Background: the drum shade of a reading lamp has two wire rings and an outer cloth, and neither can hold the drum's shape between the rings. This part must do that, and spread the light evenly.

Requirements:
- Rings: 4 mm wire, 468.4 mm outside diameter, centre lines 304.4 mm apart. The part is glued round their outsides.
- A cotton-linen cloth, 0.4 mm thick, is bonded to its whole outer face.
- At each end a cloth edging folds over ring and panel. It reaches 4 mm along the panel from the ring's centre line, and has to close neatly over the ring.
- The bulb, of up to 100 W, is 200 mm away; the shade is open at top and bottom.
- Ivory-white when lit, with no bright spot.

A flat film that is rolled and glued gives a true cylinder without any forming tool. I use ivory-white PET, 0.4 mm thick: stiff enough to keep the cloth smooth between the rings, thin enough to roll easily, and white so that it scatters the light.

Its inside diameter is the rings' 468.4 mm, so it lies against both. It is 304.4 mm high, which brings each edge level with a ring's centre line. There the film touches the wire at its widest point, and nothing stands up beside the ring's top for the edging to bulge over. The edging then covers the last 4 mm.

The blank is a plain rectangle, π x 468.8 = 1,473 mm long plus a lap for the glued seam, which goes to the back of the lamp.

CAD program (CadQuery, mm):

```python
"""Shade liner."""

import cadquery as cq

SHADE_D = 470
SHADE_H = 310
FABRIC_T = 0.4
LINER_T = 0.4
RING_WIRE = 4
HEM_R = (RING_WIRE + LINER_T + FABRIC_T) / 2
RING_IN = HEM_R + FABRIC_T
PANEL_H = SHADE_H - 2 * RING_IN
outside = SHADE_D - 2 * FABRIC_T
thickness = LINER_T

# the glued lap seam at the back is drawn as a butt
wall = (
    cq.Workplane("XY")
    .circle(outside / 2)
    .circle(outside / 2 - thickness)
    .extrude(PANEL_H)
)

result = wall
```
